An encoder measures a toothed belt under the hub of an arm trainer. Its pulley sits between the belt's two straight strands and touches both. Datum: hub centre, x along the belt, z up, in mm.

- Hub underside at z = -18, with M4 threads at x = ±44, y = 0.
- Belt: 15 wide, from z = -38 to -23, and sinking up to 5 under load. Its backs lie at y = ±21.8, its tooth roots at ±20.1, and its teeth are 2.1 high and point inward.
- Encoder: body 38 across, below; mounting face at z = -52.5; 20 mm pilot; three M3 threads on a 15 mm radius; shaft up the z axis.
- Pulley: 40 across, from z = -46 to -21.
- The strands can spring away from the pulley, and must not skip a tooth.
- Nothing may rub on the belt in normal running.
- 20 a year.

The encoder has to hang from the hub with its pulley above it, inside the loop of the belt. A hat-shaped strip does that: two feet on the hub, two legs, and a floor for the encoder. It is cut and bent from 2 mm 5052-H32, left bare.

The strip is 28 mm wide. Its edges at y = ±14 pass between the strands with 4 mm to the tips of the teeth. The legs stand 30 mm from the shaft's axis, clear of the 20 mm pulley radius.

A straight strand only grazes the pulley, so it could lift off and skip. Two tabs, bent up from the same floor, stand 0.7 mm behind the belt's backs. They don't touch in normal running, but the 2.1 mm teeth can't leave the pulley. They reach up to the belt's top edge at z = -23.

The 20.3 mm hole centres the encoder, so pulley and tabs stay in line.

CAD program (CadQuery, mm):

```python
"""Encoder bracket."""

import math
import cadquery as cq

HUB_H = 36
HAT_T, HAT_W, HAT_LEG, HAT_FOOT, HAT_SCREW, HAT_Z = 2, 28, 31, 52, 44, -52.5  # the legs stand 4 clear of the belt's teeth
ENCODER_SCREWS = [(15 * math.cos(math.radians(a)), 15 * math.sin(math.radians(a))) for a in (0, 120, 240)]
TEETH = 26
PITCH = 5
PULLEY_R = TEETH * PITCH / math.pi / 2 - 0.57
BELT_W, BELT_T, BELT_Z = 15, 1.7, -38
CLEAR = {3: 3.4, 4: 4.5, 5: 5.5, 6: 6.6, 8: 9, 12: 12.5}

HUB_HAT_HOLES = [(s * HAT_SCREW, 0) for s in (-1, 1)]
HAT_TOP, ENCODER_PILOT = -HUB_H / 2, 20.3
LEG_IN, LEG_OUT = HAT_LEG - HAT_T / 2, HAT_LEG + HAT_T / 2
GUARD_W, GUARD_Y = HAT_W, PULLEY_R + BELT_T + 0.7 + HAT_T / 2  # two tabs behind the belt's back keep its teeth in the pulley
GUARD_IN, GUARD_OUT, GUARD_TOP = GUARD_Y - HAT_T / 2, GUARD_Y + HAT_T / 2, BELT_Z + BELT_W


def at_bend(edge):
    """Whether an edge of the hat lies at a leg, not at the end of a foot."""
    return abs(edge.Center().x) < HAT_FOOT - HAT_T


# bends: inside radius HAT_T, outside radius 2 * HAT_T
hat = (
    cq.Workplane("XZ")
    .polyline([
        (-HAT_FOOT, HAT_TOP), (-LEG_IN, HAT_TOP), (-LEG_IN, HAT_Z + HAT_T),
        (LEG_IN, HAT_Z + HAT_T), (LEG_IN, HAT_TOP), (HAT_FOOT, HAT_TOP),
        (HAT_FOOT, HAT_TOP - HAT_T), (LEG_OUT, HAT_TOP - HAT_T), (LEG_OUT, HAT_Z),
        (-LEG_OUT, HAT_Z), (-LEG_OUT, HAT_TOP - HAT_T), (-HAT_FOOT, HAT_TOP - HAT_T),
    ])
    .close()
    .extrude(HAT_W / 2, both=True)
)
hat = hat.edges("|Y").filter(at_bend).edges("not (<Z or >Z)").fillet(HAT_T)
hat = hat.edges("|Y").filter(at_bend).edges("<Z or >Z").fillet(2 * HAT_T)

guard = (
    cq.Workplane("YZ")
    .polyline([
        (-GUARD_OUT, GUARD_TOP), (-GUARD_OUT, HAT_Z), (GUARD_OUT, HAT_Z), (GUARD_OUT, GUARD_TOP),
        (GUARD_IN, GUARD_TOP), (GUARD_IN, HAT_Z + HAT_T), (-GUARD_IN, HAT_Z + HAT_T), (-GUARD_IN, GUARD_TOP),
    ])
    .close()
    .extrude(GUARD_W / 2, both=True)
)
guard = guard.edges("|X").edges(">>Z[-2]").fillet(HAT_T)
guard = guard.edges("|X and <Z").fillet(2 * HAT_T)

encoder_holes = (
    cq.Workplane("XY", origin=(0, 0, HAT_Z))
    .circle(ENCODER_PILOT / 2)
    .pushPoints(ENCODER_SCREWS)
    .circle(CLEAR[3] / 2)
    .extrude(HAT_T)
)
hub_holes = (
    cq.Workplane("XY", origin=(0, 0, HAT_TOP))
    .pushPoints(HUB_HAT_HOLES)
    .circle(CLEAR[4] / 2)
    .extrude(-HAT_T)
)

result = hat.union(guard).cut(encoder_holes).cut(hub_holes)
```
